A ring-shaped fan driver board, 37 mm across, has to be held flat 0.5 mm off a cast aluminium floor, insulated from it, and cooled by it; reckon with a watt or two. From the fan's axis, the floor has a seat that is 12.5 mm wide at its root and a peg, 3 mm at its root, at (−10.8, 10.8). Motor pins come through at (±4.5, −9.3), over 4.8 mm holes in the floor, and are soldered from behind. Four wires reach the board at x = −16 through a slot 9 mm wide that runs out to −X. There's no room for screws or clamps. The yearly need is 20,000.

Holding, insulating and cooling can be one layer: filled silicone sheet, 0.5 mm thick and self-adhesive on both faces, cut with a steel-rule die.

It fills the board's full 37 mm circle. About 870 mm² remain after the cut-outs, so even at 1 W/mK two watts cost only 2 · 0.0005/0.00087 = 1.1 K.

The holes for the seat and peg are 13 and 3.5 mm. They clear the root radii by 0.25 mm all round, so the pad lies flat and doesn't climb them.

At the pins the holes are 4 mm, smaller than those in the floor, so a lip of silicone covers the metal's edge beside the solder. A 9 mm notch, ending at x = −14, leaves the wires' joints free.

CAD program (CadQuery, mm):

```python
"""Thermal pad. Sticks the board flat on the housing's floor, insulates it and leads its heat away."""

import cadquery as cq

ROOT_R = 0.5
SEAT_D = 11.5
PINS = [(-4.5, -9.3), (4.5, -9.3)]
SOLDER_HOLE = 5
BOARD_D = 37
PAD_T = 0.5
PEG_AT = (-10.8, 10.8)
PEG_D = 2
LEAD_X = -16
LEAD_PITCH = 2
LEAD_SLOT = 9

lead_slot = (
    cq.Workplane("XY", origin=(-BOARD_D, 0, 0))
    .box(BOARD_D + LEAD_X + LEAD_PITCH, LEAD_SLOT, PAD_T, centered=(False, True, False))
)

pad = (
    cq.Workplane("XY")
    .circle(BOARD_D / 2)
    .extrude(PAD_T)
    .cut(lead_slot)
    .edges("|Z")
    .filter(lambda e: e.Center().x < 0)  # the slot's four corners
    .fillet(1)
)

result = (
    pad.faces(">Z")
    .workplane(origin=(0, 0, 0))
    .pushPoints([(0, 0)])
    .hole(SEAT_D + 3 * ROOT_R)
    .pushPoints([PEG_AT])
    .hole(PEG_D + 3 * ROOT_R)
    .pushPoints(PINS)
    .hole(SOLDER_HOLE - 1)
)
```
